On each end of a small crankshaft a caged set of rollers has to be kept from wandering off its eccentric. This part does that. It sits on the 17 mm journal, in a 1.5 mm gap between the eccentric's end face and the inner ring of a tapered bearing, and passes the bearing's preload of up to 1 kN.

Measured from the journal's axis, the eccentric is 28 across and offset by 1.5. The roller cage around it is 30 inside and 36 outside, with the same offset. Around the rollers a disc with a 38 bore, chamfered to 39 and also offset by 1.5, turns within 0.2 mm of this part's face plane. The shaft runs at 600 rpm in grease. Six per unit make 36,000 a year.

The outside diameter has a narrow window. On the side of the throw the cage begins at radius 15 + 1.5 = 16.5, so anything under 33 would leave it unsupported there. On the other side the disc's flat face comes in to 19.5 - 1.5 = 18, so anything over 36 could rub on the disc. The washer is 34.

The bore is 17.4, which slides over the journal. The thickness is 1.5, to fill the gap, and both faces are ground because the bearing's preload passes through them.

A flat ring in these numbers is a stamping. C45 can be hardened enough to stand the cage rubbing on it, and needs no carburising.

CAD program (OpenSCAD, mm):

```openscad
// Thrust washer.

$fn = 96;

washer_d = 34;
washer_bore = 17.4;
washer_t = 1.5;
eps = 0.01;

module ring(d, bore, thick) {
    difference() {
        cylinder(d = d, h = thick);
        translate([0, 0, -eps])
            cylinder(d = bore, h = thick + 2 * eps);
    }
}

ring(washer_d, washer_bore, washer_t);
```
